A loader bucket's floor and back meet in a round corner of 146 mm outside radius, which needs bracing from outside so that it doesn't flex, and the brace must also give a flat sole for levelling ground. With x forward and z up from where the back's outer plane, at 72°, meets the ground, the floor's underside is at z = 13; the coupler mount needs that back plane continued down to 80 mm along the slope, and two latch supports, each bringing up to 19.5 kN, need a footing near x = 70 at z = 13 to 21. Side plates 1,830 mm apart have 11 mm long slots at x = 100 and 158, seven 76 mm wide wear bars at 270 mm pitch cross underneath, water must drain out, and 1,500 are made a year.

The brace continues both planes past the round corner, so that mount and wear bars find a flush surface, and it turns the corner into a closed box. It is 6 mm S355 of the cold-forming grade, laser cut and bent twice with a 10 mm inside radius.

The back leg leaves the wall's plane at z = 64. The bend's curve ends about 78 mm up the slope, just below the mount. From there a face at 40° runs down to the sole and gives the latch supports their footing. Both ends reach into the wedge beside the round corner until their inner edges touch it, ready for a weld.

Tabs 10 mm long locate it in the side plates. Two 20 mm drain holes, 1,350 mm apart, fall midway between the outer pairs of wear bars.

CAD program (CadQuery, mm):

```python
"""Heel brace. Carries back wall and floor on, flush, past the round corner, and boxes that corner in."""

from math import cos, radians, sin, sqrt, tan
import cadquery as cq

WIDTH = 1830  # between the side plates
SHEET = 6  # thickness of this brace, and of the bucket's floor and back
HEEL_R = 10
HEEL_Z = 64  # the heel brace leaves the line of the back wall here
HEEL_ANGLE = 40  # and slopes down to its flat sole
BACK_ANGLE = 72
CORNER_R = 140  # inside, between floor and back
DRAIN_D, DRAIN_X, DRAIN_PITCH = 20, 115, 1350  # in the heel's sole, between the wear bars, wide enough to hose it out
TAB_L = 10
TAB_OUT = 4
HEEL_TABS = (100, 158)
EDGE_T = 13


def way(angle):
    return cq.Vector(cos(radians(angle)), sin(radians(angle)))


def on_back(z):
    """Side view: the point at height z on the back wall."""
    return cq.Vector(z / tan(radians(BACK_ANGLE)), z)


def setback(angle, radius):
    """From a bend's sharp corner to where its radius begins."""
    return radius * tan(radians(angle / 2))


CORNER_BEND = 180 - BACK_ANGLE
CORNER_RO = CORNER_R + SHEET
CORNER_S = on_back(EDGE_T).Length + setback(CORNER_BEND, CORNER_RO)  # where the flat back wall begins
HEEL_LAP = sqrt(CORNER_RO**2 - CORNER_R**2)  # the heel brace meets the round corner so far from where it begins
HEEL_TOP = way(BACK_ANGLE) * (CORNER_S - HEEL_LAP)
TOE_X = on_back(EDGE_T).x + setback(CORNER_BEND, CORNER_RO) - HEEL_LAP
SOLE_X = on_back(HEEL_Z).x + (HEEL_Z - EDGE_T) / tan(radians(HEEL_ANGLE))


def section():
    """The bent plate seen from its end: out along the outer face, and back along the inner one."""
    slope = 180 - HEEL_ANGLE
    sole, heel = cq.Vector(SOLE_X, EDGE_T), on_back(HEEL_Z)
    sole_s = setback(HEEL_ANGLE, HEEL_R + SHEET)
    heel_s = setback(slope - BACK_ANGLE, HEEL_R + SHEET)

    # ends of the three flats, on the outer face
    outer = [
        cq.Vector(TOE_X, EDGE_T),
        sole + way(0) * sole_s,
        sole + way(slope) * sole_s,
        heel - way(slope) * heel_s,
        heel + way(BACK_ANGLE) * heel_s,
        HEEL_TOP,
    ]
    # and on the inner face, square to each flat
    normals = [90, 90, slope - 90, slope - 90, BACK_ANGLE - 90, BACK_ANGLE - 90]
    inner = [p + way(a) * SHEET for p, a in zip(outer, normals)]

    return (
        cq.Workplane("XZ")
        .moveTo(outer[0].x, outer[0].y)
        .lineTo(outer[1].x, outer[1].y)
        .tangentArcPoint(outer[2], relative=False)
        .lineTo(outer[3].x, outer[3].y)
        .tangentArcPoint(outer[4], relative=False)
        .lineTo(outer[5].x, outer[5].y)
        .lineTo(inner[5].x, inner[5].y)
        .lineTo(inner[4].x, inner[4].y)
        .tangentArcPoint(inner[3], relative=False)
        .lineTo(inner[2].x, inner[2].y)
        .tangentArcPoint(inner[1], relative=False)
        .lineTo(inner[0].x, inner[0].y)
        .close()
    )


def tabs(places):
    """Strips across the floor that stand out at both sides."""
    return (
        cq.Workplane("XY", origin=(0, 0, EDGE_T))
        .pushPoints([(x, 0) for x in places])
        .rect(TAB_L, WIDTH + 2 * TAB_OUT)
        .extrude(SHEET)
    )


drains = (
    cq.Workplane("XY", origin=(DRAIN_X, 0, EDGE_T))
    .rarray(1, DRAIN_PITCH, 1, 2)
    .circle(DRAIN_D / 2)
    .extrude(SHEET)
)

brace = section().extrude(WIDTH / 2, both=True).union(tabs(HEEL_TABS)).cut(drains)

result = brace
```
